- Rear wall of an incubator chamber at 37 °C and 95% humidity, wiped with ethanol. 2,000 a year.
- Datum: x, z from the chamber's centre; depth from the liner's rear edge.
- Liner: 620 x 665 mm inside, 1 mm thick, corners R30. The joint must be gas-tight and smooth.
- Eleven fittings pass through, with M8 stems flattened to 6.8 mm above and below. They must not turn while nuts are tightened from behind. Their 14 mm collars seal inside; spacers of 10 mm bore bear outside, at depth 19.
- Stems at (70, 132), (110, 92), (−225, −273), (−25, −276), (−65, −276), (−64.75, −233), (84.75, −233), (5, −160), (−15, 92), (−90, 132), (100, −48).
- Fan sleeve, 20 mm: (0, 237). Access port, 34.7 mm: (257, 279).
- Air-duct pins are welded inside at x ±140, z −168 and 162.
- A 500 x 500 mm heater sticks outside, centred at (0, −48).

A flat back would put the weld in the chamber's corner, where it is hard to polish and to wipe. I draw the back as a shallow dish instead, from 1 mm stainless 304. Its rim has the liner's section, so the two meet edge to edge and the seam can be dressed flat.

The dish is 18 mm deep inside. A 12 mm radius runs round its bottom, and 6 mm of straight wall remains up to the weld. The bottom stays flat for the heater and the seals.

The holes are pierced after drawing. Those for the stems are 9 x 7 mm with R2 corners. They clear each flat by 0.1 mm, and an 8 mm stem can't turn in them, so one person can tighten the nuts from behind. Across the corners they measure 9.8 mm, which keeps them inside the spacers' 10 mm bore.

The sleeve has a 20.2 mm hole and is welded in. The port is centred in one of 35 mm.

The model, in build123d:

```python
"""Liner back. The origin is on the floor, under the middle of the cabinet's back, and y runs forward:
the chamber's centre is at x = 0, z = 568, and the liner's rear edge at y = 58."""

from build123d import *

GAS_Z = 408
PORT_AT = (257, 847)
MOTOR_AT = (0, 805)
TRAP_AT = (-25, 530)
GAS_PORTS = [(5, GAS_Z), (-15, 660), (-90, 700), (100, 520), (-65, 292)]  # CO2, to the sensor, back from it, to the sample outlet; the last stays open as the chamber's breather
PROBES = [(70, 700), (110, 660)]  # of the controller, of the overheat limit
WATER_AT, DRAIN_AT, LAMP_AT, LAMP_L, LAMP_PLAY = (-225, 295), (TRAP_AT[0], 292), (10, 335), 136, 1.5
HOLDERS = [(LAMP_AT[0] + s * ((LAMP_L + LAMP_PLAY) / 2 + 6), LAMP_AT[1]) for s in (-1, 1)]
STEMS = [*PROBES, WATER_AT, DRAIN_AT, *HOLDERS, *GAS_PORTS]
STEM_HOLE = (9, 7, 2)
SLEEVE_HOLE = 20.2
LINER_HOLES = {SLEEVE_HOLE: [MOTOR_AT], 35: [PORT_AT]}
MID = 568  # height of the middle of chamber and doors
LINER, LINER_R, LINER_T = (620, 665), 30, 1
LINER_BACK = 40
LINER_SEAM = 58
DISH_R = 12
AXES = {"x": (1, 0, 0), "y": (0, 1, 0), "z": (0, 0, 1)}
CUT = Mode.SUBTRACT


def across(axis, at):
    return {"x": Plane.YZ.offset(at), "y": Plane.XZ.offset(-at), "z": Plane.XY.offset(at)}[axis]


def prism(axis, span, sketch, mode=Mode.ADD):
    with BuildPart() as body:
        with BuildSketch(across(axis, span[0])):
            add(sketch)
        extrude(amount=span[1] - span[0], dir=AXES[axis])
    add(body.part, mode=mode)


def shape(kind, places, *sizes, **words):
    """A sketch of one figure at several places."""
    with BuildSketch() as sketch:
        with Locations(*places):
            kind(*sizes, **words)
    return sketch.sketch


def rod(axis, span, d, places=((0, 0),), mode=Mode.ADD):
    prism(axis, span, shape(Circle, places, d / 2), mode)


def drill(axis, span, d, places=((0, 0),)):
    rod(axis, span, d, places, CUT)


def chamber_outline(out):
    """The chamber's cross-section, grown all round."""
    return shape(RectangleRounded, [(0, MID)], LINER[0] + 2 * out, LINER[1] + 2 * out, LINER_R + out)


def stem_holes():
    return shape(RectangleRounded, STEMS, *STEM_HOLE)


def liner_dish(out, mouth=LINER_SEAM):
    with BuildPart() as dish:
        prism("y", (LINER_BACK - out, mouth), chamber_outline(out))
        fillet(dish.faces().sort_by(Axis.Y)[0].edges(), DISH_R + out)
    return dish.part


with BuildPart() as back:
    add(liner_dish(LINER_T))
    add(liner_dish(0), mode=CUT)
    for d, places in LINER_HOLES.items():
        drill("y", (0, LINER_SEAM), d, places)
    prism("y", (0, LINER_SEAM), stem_holes(), CUT)  # keep the fittings from turning

result = back.part
```
